Each of our robot's two beacons needs a mount that closes the top of a hollow round body. That makes 60 mounts a year, for indoor use, painted and in full view.

Take the body's top rim as z 0, on its axis. The body is 112 mm across outside, but opposite the side screw it has a square corner, closed on top and level with the rim, that stands out beyond this circle. Its mouth is 106 mm in diameter for the first 2.5 mm and 107 below that. A 2.9 × 9.5 tapping screw comes in radially through the body's wall at z −7 and must hold the mount down.

The beacon is 76 mm across and weighs 185 g. It has three M4 studs, 12 mm long, on a 50 mm circle, and a 3 mm cable leaving at its centre. Its nuts are tightened from below before the mount goes on. The beacon's mirror turns at 120 rpm, so the only loads are its weight and a slight hum.

The mount is a lid with a spigot, and sintered PA12 gives both together with the screw boss.

The lid is 5 mm thick and 112 mm across, flush with the round part of the body, with a 1.5 mm chamfer on its top edge. It leaves the square corner uncovered. A stud of 12 mm then passes 5 mm of lid and leaves 7 mm for an M4 nut of 3.2 mm. The stud holes are 5 mm, for the spread of printed parts and bought beacons. The face of an M4 nut is only about 6 mm across, so straight over such a hole it would bear on a ring 0.5 mm wide and sink into the PA12 when tightened. Each nut therefore goes on a plain M4 washer, 9 mm across and 0.8 mm thick, which bears on a ring 2 mm wide and still leaves 3 mm of stud to spare. The 12 mm centre hole passes the cable.

The spigot is 105 mm across, 0.5 mm clear of the mouth all round, and reaches 13 mm down. This puts the side screw at z −7 near the middle of its depth. Its wall is only 3 mm, too thin for a tapping screw to hold well, so a 9 mm boss behind it lets the screw bite over about 6 mm. A chamfer at the spigot's foot leads it into the mouth.

The model, in OpenSCAD:

```openscad
// Beacon seat.

$fn = 96;

WALL = 3;
TANK_D = 112;
SEAT_T = 5;
BEACON_PCD = 50;
SHELL_CLEAR = 5;  // M4, in formed and printed shells
TAPPING_PILOT = 2.3;

spigot = TANK_D / 2 - WALL - 0.5;
eps = 0.01;


// Places children with their z pointing outwards.
module radial(angle, r, z) {
    rotate(angle) translate([r, 0, z]) rotate([0, 90, 0]) children();
}

module seat_screw() {
    radial(45, TANK_D / 2 - 0.5, -7) children();
}

module circle_of(pcd, count = 4, start = 45) {
    for (i = [0 : count - 1])
        rotate(start + 360 * i / count) translate([pcd / 2, 0, 0]) children();
}

module turned_seat() {
    rotate_extrude($fn = 288)
        polygon([
            [6, 0],
            [spigot - WALL, 0],
            [spigot - WALL, -13],
            [spigot - 0.8, -13],
            [spigot, -13 + 0.8],
            [spigot, 0],
            [TANK_D / 2, 0],
            [TANK_D / 2, SEAT_T - 1.5],
            [TANK_D / 2 - 1.5, SEAT_T],
            [6, SEAT_T]
        ]);
}

module beacon_seat() {
    difference() {
        union() {
            turned_seat();
            seat_screw()
                translate([0, 0, -WALL - 0.8 - 8]) cylinder(r = 4.5, h = 8);
        }
        seat_screw()
            translate([0, 0, -12]) cylinder(d = TAPPING_PILOT, h = 12);
        // each nut goes on a 9 mm washer
        circle_of(BEACON_PCD, 3)
            translate([0, 0, -eps]) cylinder(d = SHELL_CLEAR, h = SEAT_T + 2 * eps);
    }
}

beacon_seat();
```
